Each side of a mast's fold hinge turns on a shoulder screw, 10 mm across and 20 mm long under its head, with 13 mm of M8 thread beyond. This part anchors that screw in a printed plastic knuckle. Taking the knuckle's outer face as zero, the underside of the screw's head must stop 15.9 mm outside it. The knuckle has an 18 mm bore, with a recess 31 mm across and 2.9 mm deep at its mouth, and a channel for cables opens 18.5 mm inside. The upper mast's fork straddles this knuckle and its twin, and springs under each screw's head press the fork's cheeks inward. A clutch lining on the cheek, 30 mm across, rubs on the part level with the outer face, pressed with 1050 N and dragging with 4.4 N m. The plastic must not carry the pressing force. Yearly need: 200.

The screw pulls outward and the lining pushes inward with the same 1050 N, so one steel piece that takes both closes the loop and leaves the plastic unloaded. It is turned from stainless 303.

A 30 mm flange, 2.5 mm thick, is the friction face. Behind it the bore is 10 mm wide for 4.1 mm, which is 20 − 15.9. There the screw's shoulder lands and fixes the springs' squeeze. M8 thread follows to the end, at 17.5 mm, a millimetre short of the cable channel.

The drag still has to reach the knuckle. The 17.8 mm shank is knurled and bonded with 0.1 mm of adhesive all round. Over about 15 mm of length, 4.4 N m gives 0.6 MPa of shear. The recess is deeper than the flange, so the seat can settle to the fork's true width while the adhesive cures.

The part in FreeCAD (millimetres):

```python
"""Fold seat. The fold pin screws into it up to the shoulder, and the inner lining runs on its flange, so the springs' force never passes through the knuckle.
Its knurled shank is bonded in, and cures with fork and pins fitted, which sets both flanges to the fork's width"""

import FreeCAD as App
import Part
from FreeCAD import Vector

BOND_GAP = 0.2
KNUCKLE_R = 15
KNUCKLE_W = 52
HINGE_W = 70
FOLD_PIN_L = 20
FOLD_PIN_THREAD = (8, 13)
FRICTION_WASHER = (2 * KNUCKLE_R, 16, 1)
DISC_FITTED = 1.3
DISCS = 3
PRESSURE_T = 2
PRESSURE_X = HINGE_W / 2 + FRICTION_WASHER[2]
FOLD_PIN_X = PRESSURE_X + PRESSURE_T + DISCS * DISC_FITTED
FOLD_SEAT_HOLE, FOLD_SEAT_L, FOLD_SEAT_FLANGE, FOLD_SEAT_EDGE = 18, 17.5, 2.5, 0.5
FOLD_SEAT_D, SHOULDER_DEPTH = FOLD_SEAT_HOLE - BOND_GAP, KNUCKLE_W / 2 - FOLD_PIN_X + FOLD_PIN_L
FOLD_PIN_HOLE = 10


def rod(d, z0, z1):
    """Cylinder from z0 to z1."""
    return Part.makeCylinder(d / 2, z1 - z0, Vector(0, 0, z0))


def lead_in(d, size=0.6):
    return Part.makeCone(d / 2, d / 2 + size, size, Vector(0, 0, -size))


def rim_of(shape, z):
    """The outer edges of the flat end face at height z."""
    return [e for e in shape.Edges if abs(e.CenterOfMass.z - z) < 1e-4]


sleeve = rod(FOLD_SEAT_D, -FOLD_SEAT_L, -FOLD_SEAT_FLANGE)
sleeve = sleeve.fuse(rod(2 * KNUCKLE_R, -FOLD_SEAT_FLANGE, 0)).removeSplitter()
sleeve = sleeve.makeChamfer(FOLD_SEAT_EDGE, rim_of(sleeve, -FOLD_SEAT_L) + rim_of(sleeve, 0))
sleeve = sleeve.cut(rod(FOLD_PIN_THREAD[0], -FOLD_SEAT_L, 0))
sleeve = sleeve.cut(rod(FOLD_PIN_HOLE, -SHOULDER_DEPTH, 0))
sleeve = sleeve.cut(lead_in(FOLD_PIN_HOLE, FOLD_SEAT_EDGE))

result = sleeve.removeSplitter()
Part.show(result)
```
